Job: one of two equal side plates of a robot's forearm, between which the wrist swings. In one plate the wrist motor's output is bolted; in the other a 14 mm plain bush carries the wrist's far side.

Datum: the wrist's axis, on the plate's inner face; lengths run toward the elbow.
- Motor output: pilot 14 mm wide and 2.5 mm high, eight M3 on a 54 mm circle, the first 22.5° off the plate's line. A 3 mm dowel stands out 4 mm, 27 mm from the axis toward the hand.
- Two cross-pieces, 8 mm thick, centred at 50 and 224 mm. Their ends stand 2 mm past the inner face, each with M4 threads at ±23 mm.
- Cover halves rest on the plate's edges, 31 mm either side, with M3 screws at 68 and 200 mm.
- Load, from any side: 11.3 kg, 250 mm beyond the axis, and 3 kg of wrist and gripper, which add about 10 Nm at the elbow end.
- 200 a year, indoors.

At the elbow end the load's moment is 111 N x 0.478 m = 53 Nm, or 63 with the wrist's own weight. In the plates' plane the bush passes no torque, so the motor's plate takes all of the 31 Nm at the wrist's axis, and half of the 140 N from there on: 31 + 70 N x 0.228 m = 47 Nm. At 6 mm thick and 62 mm wide it bears that at about 25 MPa. Square to it, each plate bends between the cross-pieces: 70 N x 87 mm = 6.1 Nm, or 43 MPa where a groove and its two screw holes leave 53 x 4 mm. Thinner would leave too little metal round an M3 thread in the edge: at 6 mm it has 1.5 mm on each side.

One bore of 14.02 mm takes either the motor's pilot or the bush, so the two plates are the same piece. The dowel's slot is radial, 4.5 mm deep, and leaves a 1.5 mm floor that shuts the pin in.

The cross-pieces stand in grooves 2 mm deep, which keep the frame square. A 142 x 38 mm window and a ring-shaped pocket round the bore save weight at the arm's far end. Milled from 6061 in four set-ups on a three-axis machine, one for each face and one for each threaded edge, then anodised.

The model, in FreeCAD:

```python
"""Forearm plate."""

import math
import FreeCAD as App
import Part
from FreeCAD import Vector

X, Y, Z = Vector(1, 0, 0), Vector(0, 1, 0), Vector(0, 0, 1)
PITCH = {2: 0.4, 2.5: 0.45, 3: 0.5, 4: 0.7, 5: 0.8, 6: 1.0, 8: 1.25, 12: 1.75}
CLEAR = {2.5: 2.9, 3: 3.4, 4: 4.5, 5: 5.5, 6: 6.6, 8: 9.0}
LEAD_IN = 0.5
SLIP = 0.02  # over size of a reamed pilot or dowel hole
GROOVE, GROOVE_PLAY = 2, 0.06  # a plate stands this deep in its neighbour
DOWEL = 3
DOWEL_L, DOWEL_SEAT, DOWEL_PLAY = 12, 5, 0.2  # an actuator's dowel: its length, its depth in the reducer, and its radial room each way in a slot
WRIST = dict(flange=3, out_pcd=54, m=3, n=8, pilot=14)
WRIST["slot_depth"] = DOWEL_L - DOWEL_SEAT - WRIST["flange"] + 0.5  # in the plate on its output
WRIST_Z = -228
PLATE_T = 8
THIN_T = 6
FORE_PLATE_W = 31
FORE_BRACE = 174
FORE_SCREW = 23
FORE_COVER_SCREWS = (28, 160)


def box(x, y, z):
    """A block between the limits x, y and z."""
    return Part.makeBox(x[1] - x[0], y[1] - y[0], z[1] - z[0], Vector(x[0], y[0], z[0]))


def both(half):
    return -half, half


def upright(shape):
    """The edges parallel to the z axis."""
    return [e for e in shape.Edges if e.BoundBox.XLength < 0.01 and e.BoundBox.YLength < 0.01]


def pins(points, way, d, length):
    """Cylinders that start at the points and run along way."""
    return [Part.makeCylinder(d / 2, length, Vector(*p), way) for p in points]


def tapped(points, way, m, depth):
    """Blind threads; the tap drill runs three pitches further."""
    return pins(points, way, m, depth) + pins(points, way, round(m - PITCH[m], 2), depth + 3 * PITCH[m])


def piloted(point, way, d, depth):
    """A locating bore with its lead-in."""
    return pins([point], way, d, depth) + [Part.makeCone(d / 2 + LEAD_IN, d / 2, LEAD_IN, Vector(*point), way)]


def circle_of(pcd, n, z=0.0, start=None):
    """A bolt circle; unless start says otherwise it straddles the x axis."""
    first = 180 / n if start is None else start
    return [(pcd / 2 * math.cos(math.radians(first + k * 360 / n)), pcd / 2 * math.sin(math.radians(first + k * 360 / n)), z) for k in range(n)]


def window(u, v, r, span):
    block = box(u, v, span)
    return block.makeFillet(r, upright(block))


def dowel_slot(a, way, depth):
    """Radial, so that the spigot or pilot alone centres the piece and the dowel only clocks it."""
    x, r = -a["out_pcd"] / 2, (DOWEL + SLIP) / 2
    left, right = x - DOWEL_PLAY, x + DOWEL_PLAY
    slot = Part.Wire([
        Part.LineSegment(Vector(left, -r, 0), Vector(right, -r, 0)).toShape(),
        Part.Arc(Vector(right, -r, 0), Vector(right + r, 0, 0), Vector(right, r, 0)).toShape(),
        Part.LineSegment(Vector(right, r, 0), Vector(left, r, 0)).toShape(),
        Part.Arc(Vector(left, r, 0), Vector(left - r, 0, 0), Vector(left, -r, 0)).toShape(),
    ])
    return Part.Face(slot).extrude(way * depth)


def output_holes(a, t):
    """Pilot, dowel slot and screw holes of a plate that lies on an actuator's output."""
    return [
        *piloted((0, 0, 0), Z, a["pilot"] + SLIP, t),
        *pins(circle_of(a["out_pcd"], a["n"]), Z, CLEAR[a["m"]], t),
        dowel_slot(a, Z, a["slot_depth"]),
    ]


def hub_pocket(a, t, floor=3):
    """Lightens a plate between an output's pilot and its screws."""
    base = Vector(0, 0, floor)
    outer = Part.makeCylinder(a["out_pcd"] / 2 - a["m"] - 2, t - floor, base)
    return outer.cut(Part.makeCylinder(a["pilot"] / 2 + 3, t - floor, base))


def groove(at, width, z, length=400):
    """The seat of a plate that stands on this one."""
    return box((at - GROOVE_PLAY / 2, at + width + GROOVE_PLAY / 2), both(length / 2), z)


FORE_RUNGS = (0, FORE_BRACE)

end = -WRIST_Z
plate = box((-FORE_PLATE_W, end), both(FORE_PLATE_W), (0, THIN_T))
plate = plate.makeFillet(FORE_PLATE_W - 1, [e for e in upright(plate) if e.CenterOfMass.x < 0])

cuts = output_holes(WRIST, THIN_T)
cuts.append(hub_pocket(WRIST, THIN_T))
cuts.append(window((end - FORE_BRACE + 12, end - 20), both(19), 12, (0, THIN_T)))
for z in FORE_RUNGS:
    cuts.append(groove(end - z - PLATE_T, PLATE_T, (0, GROOVE)))
    cuts += pins([(end - z - PLATE_T / 2, y, 0) for y in both(FORE_SCREW)], Z, CLEAR[4], THIN_T)
for s in (1, -1):
    cuts += tapped([(end - z, s * FORE_PLATE_W, THIN_T / 2) for z in FORE_COVER_SCREWS], Y * -s, 3, 7)

for tool in cuts:
    plate = plate.cut(tool)

result = plate.removeSplitter()
Part.show(result)
```
